We need the low front rail of a CNC router's welded bed. It ties the two front legs together and carries the vacuum manifold.

Datum: the legs' front faces, the bed's mid-plane and the floor.
- The legs are 200 mm square tubes with 3 mm walls; their inner faces are 1,680 mm apart.
- The rail's front is flush with the legs' fronts. Its top is 215 mm above the floor, because a panel starts just above it.
- The manifold has two feet, each resting from 6 to 66 mm behind the front. Each is held by two M5 screws, 727 mm either side of the mid-plane, 21 and 51 mm behind the front.

Manifold, valves and hoses weigh about 20 kg. The legs also pass on a 300 N sideways cutting force. Dusty workshop; 60 a year.

Stiffness between the legs matters more than strength here, since 20 kg and 300 N are small loads for any tube that spans 1,680 mm. I use 100 × 100 × 3 mm S235 tube, sawn square to 1,680 mm and welded to the legs. Its wall matches theirs, which suits the weld, and its 100 mm top supports the feet over their full 60 mm.

A 3 mm wall holds fewer than four turns of M5 thread. The top therefore has four 7 mm holes for knurled rivet nuts, set after painting. They lie at ±727 mm along the rail, 29 mm ahead of its centre line and 1 mm behind it. A jig drills them, because both feet belong to one rigid manifold and must drop on together. Only the top wall is drilled.

The part in build123d (millimetres):

```python
"""Front rail. The origin is the tube's centre: on the bed's mid-plane, 50 behind the legs' fronts and 165 above the floor. x runs along the rail, y to the rear, z up."""

from build123d import *

def spaced(pitch, count, middle=0):
    return [middle + pitch * (k - (count - 1) / 2) for k in range(count)]


def grid(xs, ys):
    return [(x, y) for x in xs for y in ys]


LEG_TUBE = (200, 200, 3)
LOW_TUBE = (100, 100, 3)
RIVET_NUT = {5: (7, 15), 6: (9, 16), 10: (13, 21)}
LEG_W = LEG_TUBE[0]
LEG_X = 940
LEG_IN = LEG_X - LEG_W / 2
VALVE_Y = 36
MANIFOLD_L = 1400
MANIFOLD_SCREWS = grid([27], spaced(30, 2))
FRONT_RAIL_NUTS = [(side * (MANIFOLD_L / 2 + x), y + VALVE_Y - LOW_TUBE[0] / 2) for side in (-1, 1) for x, y in MANIFOLD_SCREWS]
HIGH = (Align.CENTER, Align.CENTER, Align.MAX)


def holes(points, z, d, depth):
    """Holes down from the height z."""
    with Locations(*[(x, y, z) for x, y in points]):
        Cylinder(d / 2, depth, align=HIGH, mode=Mode.SUBTRACT)


def tube_section(plane, size, radius=None):
    width, height, wall = size
    radius = radius or 2 * wall
    with BuildSketch(plane) as section:
        RectangleRounded(width, height, radius)
        RectangleRounded(width - 2 * wall, height - 2 * wall, radius - wall, mode=Mode.SUBTRACT)
    return section.sketch


def lying_tube(size, length):
    with BuildPart() as tube:
        extrude(tube_section(Plane.YZ, size), amount=length / 2, both=True)
    return tube.part


def make_low_rail():
    return lying_tube(LOW_TUBE, 2 * LEG_IN)


with BuildPart() as rail:
    add(make_low_rail())
    holes(FRONT_RAIL_NUTS, LOW_TUBE[1] / 2, RIVET_NUT[5][0], LOW_TUBE[2])

result = rail.part
```
